A hand-cranked worm shaft runs inside this part, which sits in the cast body of a rotary table. Distances are along the shaft from the body's outer face, inwards negative.

- Body bore: 24 mm, 68 deep, its centre 1 mm below the shaft's axis.
- Shaft: 11.97 mm; its thrust shoulder is at -36.
- Two bought bushes, 12 x 14 x 12 with 20 x 1 flanges; the flanges take 354 N of thrust either way.
- The worm wheel lies beside the shaft, level with it. The user must be able to move the shaft at least 0.3 mm towards the wheel, from outside, and fix it there.
- Two M5 screws from the side of the body, at -9 and -20, hold the part.
- Outside: a wave washer, 31.6 mm across and 1.6 high as fitted, pressed by a collar at +10.05; a 40 mm dial beyond needs a mark to read against.
- 1,500 a year.

The body's bore and the shaft are 1 mm apart, so a sleeve with its bore 1 mm off centre fits both, and turning it moves the shaft sideways. About 18 degrees gives the 0.3 mm. It is turned from free-cutting bar in two settings.

The barrel is 23.95 mm across and 35 mm long, ending at -35, so the inner bush's flange fills the last millimetre to the shoulder. The 14 mm bore leaves a wall of 4 mm on the thin side, and 3 mm where the screw grooves run. Lead-in chamfers guide the bushes.

Both screws bear in grooves 6 mm wide and 1 mm deep, so their burrs cannot jam the barrel in the body. The grooves lie between the two bushes, where screw pressure does not pinch the bearings.

Outside is a rim 40 mm across and 10 mm long, to match the dial. Its first 5 mm are knurled for the fingers, and a mark on the outer edge faces the dial. A recess 32 mm across and 1.55 mm deep seats the wave washer.

The part in CadQuery (millimetres):

```python
"""Worm sleeve. Turning it in the body sets the backlash; the origin is on the sleeve's bore, at the body's outer face.

CRANK_FACE (that face), SHOULDER_TO, GROOVE_AT and SLEEVE_CLAMP_AT count from the middle of the worm.
"""

import math
import cadquery as cq

PLAY = 0.05
EDGE = 0.5
KNURL_PITCH, KNURL_W = 2, 0.45
CRANK_FACE = 55
TICK_D = 1
TICK_H = 0.1
TICK_LONG = 5
SHOULDER_TO = 19
BUSH_D = 14
BUSH_T = 1
SLEEVE_D, ECCENTRIC, GROOVE_AT, GROOVE_W, GROOVE_H, SLEEVE_CLAMP_AT = 24, 1, 46, 6, 1, 35  # both screws bear in grooves, clear of the fit
DIAL_D, RIM_L, RIM_KNURL = 40, 10, 5  # the sleeve's rim carries the dial's index
DRAG_H = 1.6
DRAG_SEAT = 32
SLEEVE_FROM = SHOULDER_TO + BUSH_T
RIM_RECESS = DRAG_H - PLAY


def ring(bore, outside, height, origin):
    return cq.Workplane("XY", origin=origin).circle(outside / 2).circle(bore / 2).extrude(height)


def knurl(d, z, width):
    """V grooves round a band whose middle is at z."""
    return (
        cq.Workplane("XY", origin=(0, 0, z - width / 2))
        .polarArray(d / 2, 0, 360, round(math.pi * d / KNURL_PITCH))
        .polygon(4, KNURL_W * math.sqrt(2))
        .extrude(width)
    )


r, end = (SLEEVE_D - PLAY) / 2, SLEEVE_FROM - CRANK_FACE

sleeve = (
    cq.Workplane("XY", origin=(0, -ECCENTRIC, end))
    .circle(r)
    .extrude(1 - end)
    .faces("<Z")
    .edges()
    .chamfer(EDGE)
)
for along in (GROOVE_AT, SLEEVE_CLAMP_AT):
    groove_from = along - CRANK_FACE - GROOVE_W / 2
    sleeve = sleeve.cut(ring(2 * (r - GROOVE_H), SLEEVE_D, GROOVE_W, (0, -ECCENTRIC, groove_from)))

rim = cq.Workplane("XY").circle(DIAL_D / 2).extrude(RIM_L).faces(">Z").edges().chamfer(0.3)
sleeve = sleeve.union(rim).cut(knurl(DIAL_D, RIM_KNURL / 2, RIM_KNURL))

sleeve = (
    sleeve.faces(">Z")
    .workplane(origin=(0, 0, 0))
    .hole(DRAG_SEAT, RIM_RECESS)
    .faces(">Z")
    .workplane(offset=-RIM_RECESS, origin=(0, 0, 0))
    .cskHole(BUSH_D, BUSH_D + 2 * BUSH_T, 90)
    .faces("<Z")
    .workplane(origin=(0, 0, 0))
    .cskHole(BUSH_D, BUSH_D + 2 * BUSH_T, 90)
)

tick = (
    cq.Workplane("XY", origin=(0, DIAL_D / 2 + TICK_D / 2 - TICK_H, RIM_L - TICK_LONG))
    .circle(TICK_D / 2)
    .extrude(TICK_LONG)
)

result = sleeve.cut(tick)
```
